Two safety laser scanners hang at the rear corners of a driverless truck, one bracket each, so 200 a year. The truck's corner is an upright steel surface of 100 mm radius. Measured outward from that radius's centre, on the corner's 45° line, the scanner's middle lies at 172 mm. Its mounting face points up, 250 mm above the floor, with two M5 threads 20 mm to each side of the line. Scanner and guard weigh about 1.2 kg. At this height people will use it as a step: allow 900 N at the outer edge. The scanner's body is 80 mm square, with a 12 mm bevel round its mounting face that leaves 56 mm of it flat.

A foot on the edge is the real load, not the scanner. I use a flat tongue of 8 mm S235, 60 mm wide, that ends 30 mm beyond the scanner's middle. The foot then acts 102 mm from the truck's skin: 900 N × 102 mm = 92 N m on a section modulus of 640 mm³, or 143 MPa. That is below yield without a rib, which would get in the scanner's way.

The inner end is cut to the corner's own 100 mm radius, so it fits the skin closely and can be welded along the whole arc. The cut also sets the scanner's distance without a jig dimension.

Two 5.5 mm holes take the scanner's screws from above. The outer corners have a 13 mm radius, as they stick out at shin height. The whole shape is a single laser cut, and left and right are the same piece.

CAD program (CadQuery, mm):

```python
"""Scanner bracket.

The origin is the scanner's middle, on its mounting face; x runs outward from the truck's corner, z up.
The centre of the corner's radius lies at x = -172.
"""

import cadquery as cq

CLEAR = {4: 4.5, 5: 5.5, 6: 6.6, 8: 9, 10: 11, 12: 13.5, 16: 17.5}  # ISO 273 medium clearance holes
CORNER_R = 100
SCANNER_OUT = 172
SCANNER_W = 80
SCANNER_BRACKET_T = 8
SCANNER_SCREWS = [(0, -20), (0, 20)]
SCANNER_BEVEL = 12


def make_scanner_bracket():
    half = SCANNER_W / 2 - SCANNER_BEVEL + 2
    return (
        cq.Workplane("XY")
        .polyline([(-85, -half), (half, -half), (half, half), (-85, half)])
        .close()
        .extrude(SCANNER_BRACKET_T)
        .edges("|Z and >X")
        .fillet(13)
        .faces(">Z")
        .workplane(origin=(0, 0, 0))
        .pushPoints([(-SCANNER_OUT, 0)])
        .hole(2 * CORNER_R)
        .faces(">Z")
        .workplane(origin=(0, 0, 0))
        .pushPoints(SCANNER_SCREWS)
        .hole(CLEAR[5])
    )


result = make_scanner_bracket()
```
